Design the rolling element of an axle's pinion bearing. Eighteen of them run between two raceways, and all distances are from the apex that both raceways share on the bearing's axis.

- Raceways: cones of 22° and 16.52° half angle. The roller fills the gap between them, which is 7.5 mm across at 78.4 mm.
- Guide rib on the inner ring, at the large end: a conical face between 47.1 and 49.5 mm diameter, 17.4° off square to the bearing's axis and falling outward. At 47.9 mm diameter it is 74.78 mm above the apex.
- Cage seat at the small end: 62.16 mm along the roller's axis.
- Load: 16.3 kN on the raceways and 1.56 kN against the rib, where the roller slides in gear oil.
- Quantity: 3.6 million a year.

At 3.6 million a year the roller is cold headed from 100Cr6 wire, then tumbled, hardened to 61 HRC, ground on the taper and large end, and oiled.

The raceways set an included taper of 5.48°, from 7.5 mm down to 6.0 mm. A length of 16.2 mm leaves 0.15 mm of play to the cage seat.

The large end is a sphere, so that it meets the rib in a small area and draws oil in. The rib's face is 1.84° off square to the roller's axis, so a radius of 64 mm touches it 64 × sin 1.84° = 2.05 mm off centre. A radius of 78.5 mm would touch at 2.5 mm, on the face's inner edge.

A central recess, 3.3 mm across and 0.4 mm deep, helps the steel fill the die's corners and leaves only a ring to grind. Its edge, at 1.65 mm radius, lies 0.4 mm inside the point of first contact. The outer corners are rounded to 0.4 mm, so no sharp edge digs into a raceway.

The rounding alone would not spare the raceways: under load the pressure peaks where a straight flank ends. So the taper is crowned: it is ground 0.01 mm thinner a side at both ends, in a smooth curve from the middle.

CAD program (FreeCAD, mm):

```python
"""Roller. The origin is the middle of its small end, 62.31 mm from the apex; z runs along its axis to the large end."""

import FreeCAD as App
import Part
from FreeCAD import Vector
from math import atan2, cos, degrees, radians, sin, sqrt, tan

ROLLER_D, ROLLER_CORNER = 7.5, 0.4  # at the large end
PITCH_D = 51.8
RECESS_D, RECESS_DEPTH = 3.3, 0.4
ROLLER_L = 16.2  # rates the bearing at 63 kN static (ISO 76) and 50 kN dynamic (ISO 281)
END_R = 64  # the large end is a sphere
CROWN = 0.01  # the taper is ground so much thinner, a side, at both ends
CUP_ANGLE = 22  # contact angle
TAPER = degrees(atan2(sin(radians(CUP_ANGLE)), PITCH_D / ROLLER_D + cos(radians(CUP_ANGLE))))  # half angle of a roller
LARGE_END = ROLLER_D / 2 / sin(radians(TAPER))  # from the apex
SMALL_END = LARGE_END - ROLLER_L


def roller_end(r):
    """The point of a roller's large end at radius r."""
    centre = LARGE_END * cos(radians(TAPER)) - sqrt(END_R**2 - ROLLER_D**2 / 4)
    return Vector(r, 0, centre + sqrt(END_R**2 - r**2) - SMALL_END)


ROLLER_TIP = Vector(SMALL_END * tan(radians(TAPER)) - CROWN, 0, 0)
FLANK_MIDDLE = Vector((SMALL_END + ROLLER_L / 2) * tan(radians(TAPER)), 0, ROLLER_L / 2)  # here the crown has the taper's full size
RECESS_FLOOR = Vector(RECESS_D / 2 - RECESS_DEPTH, 0, ROLLER_L - RECESS_DEPTH)

large_edge, recess_edge = roller_end(ROLLER_D / 2 - CROWN), roller_end(RECESS_D / 2)
rounded_radii = [ROLLER_TIP.x, large_edge.x, RECESS_FLOOR.x]

lines = Part.makePolygon([ROLLER_TIP, Vector(0, 0, 0), Vector(0, 0, RECESS_FLOOR.z), RECESS_FLOOR, recess_edge])
end = Part.Arc(recess_edge, roller_end((ROLLER_D + RECESS_D) / 4), large_edge)
flank = Part.BSplineCurve()
flank.interpolate([large_edge, FLANK_MIDDLE, ROLLER_TIP])  # the crowned taper

profile = Part.Face(Part.Wire(lines.Edges + [end.toShape(), flank.toShape()]))
roller = profile.revolve(Vector(0, 0, 0), Vector(0, 0, 1), 360)
rounded_edges = [
    e
    for e in roller.Edges
    if isinstance(e.Curve, Part.Circle) and any(abs(e.Curve.Radius - r) < 1e-4 for r in rounded_radii)
]
roller = roller.makeFillet(ROLLER_CORNER, rounded_edges)

result = roller
Part.show(result)
```
